The pulling cylinder of a robot's counterbalance ends in an eye at each end, and both shall be one design.

Put the datum at the centre of the bearing, a 50 × 90 × 28 sealed spherical roller unit. The eye ends in a flat foot 86 mm away, square to the pull. One M20 fastener on the centre line joins it there, to the piston rod (45 in diameter) at the front and to the cylinder's end cap at the rear; it reaches 20 mm into the eye. To one side a casting's face lies 30 mm from the bearing's middle.

The pull is at most 103 kN. The bearing can be regreased through its outer ring and must be replaceable. Outdoor-grade dust and damp. 600 eyes a year.

An eye that only pulls along one line can be a thick plate. I flame-cut it from 50 mm S355, leave stock on the foot, and mill the foot and the bearing's seat. At 25 mm to each side it clears the casting by 5.

Beside the 90 bore the head is 64 from centre to edge, which leaves 19 mm. Two such sides carry 103,000 / (2 × 19 × 50) = 54 MPa on average, and just under 60 with the grease hole taken off. The foot narrows to 60.

The seat is bored 39 deep from one face. That centres the bearing in the plate and leaves an 11 mm shoulder behind it. A circlip in a 93.5 groove holds the other side, so the bearing can be changed.

The M20 thread is 24 deep, and its drill point stops about 4 mm short of the bearing. An M6 grease hole enters from the edge, straight on to the outer ring.

CAD program (OpenSCAD, mm):

```openscad
// Cylinder eye.

$fn = 192;

LEAD = 0.5;  // lead-in chamfer
DRILL_POINT = 118;
eps = 1;

EYE_BEARING = [50, 90, 28];  // bore, outside diameter, width
EYE_R = 64;
EYE_FOOT = 86;
EYE_HALF = 30;
EYE_THICK = 50;
EYE_CLIP = [93.5, 3.15];  // diameter, width
EYE_CORED = 80;

SHOULDER_X = 42;
SHOULDER_R = 20;
BACK_R = EYE_R - 1;

STUD_M = 20;
STUD_PITCH = 2.5;
STUD_CORE = 17.5;
STUD_DEPTH = 24;

NIPPLE_M = 6;
NIPPLE_DEPTH = 20;

module eye_outline() {
    // from the sloping flank's direction to the centre of the shoulder's round
    slope = atan2(EYE_R - EYE_HALF, EYE_FOOT - SHOULDER_X);
    shoulder = [SHOULDER_X - SHOULDER_R * tan(slope / 2), EYE_R - SHOULDER_R];

    hull() {
        polygon([
            [EYE_FOOT, -EYE_HALF],
            [EYE_FOOT, EYE_HALF],
            [0, 0]
        ]);
        for (side = [-1, 1]) {
            translate([shoulder[0], side * shoulder[1]])
                circle(r = SHOULDER_R);
            translate([BACK_R - EYE_R, side * (EYE_R - BACK_R)])
                circle(r = BACK_R);
        }
    }
}

// a bore that fits, down from z = 0, with a lead-in chamfer
module seat(d, depth) {
    rotate_extrude()
        polygon([
            [0, -depth],
            [d / 2, -depth],
            [d / 2, -LEAD],
            [d / 2 + LEAD, 0],
            [d / 2 + LEAD, eps],
            [0, eps]
        ]);
}

// a blind tapped hole, down from z = 0
module tapped(m, core, pitch, depth) {
    deep = depth + 3 * pitch;  // to where the hole has its full diameter
    point = core / 2 / tan(DRILL_POINT / 2);

    rotate_extrude()
        polygon([
            [0, -deep - point],
            [core / 2, -deep],
            [core / 2, -depth],
            [m / 2, -depth],
            [m / 2, eps],
            [0, eps]
        ]);
}

difference() {
    linear_extrude(EYE_THICK, center = true)
        eye_outline();

    cylinder(d = EYE_CORED, h = EYE_THICK + 2 * eps, center = true);

    // bearing
    translate([0, 0, EYE_THICK / 2])
        seat(EYE_BEARING[1], (EYE_THICK + EYE_BEARING[2]) / 2);

    // circlip
    translate([0, 0, EYE_BEARING[2] / 2])
        cylinder(d = EYE_CLIP[0], h = EYE_CLIP[1]);

    // stud
    translate([EYE_FOOT, 0, 0])
        rotate([0, 90, 0])
            tapped(STUD_M, STUD_CORE, STUD_PITCH, STUD_DEPTH);

    // grease nipple
    translate([0, EYE_R + eps, 0])
        rotate([90, 0, 0])
            cylinder(d = NIPPLE_M, h = NIPPLE_DEPTH + 2 * eps);
}
```
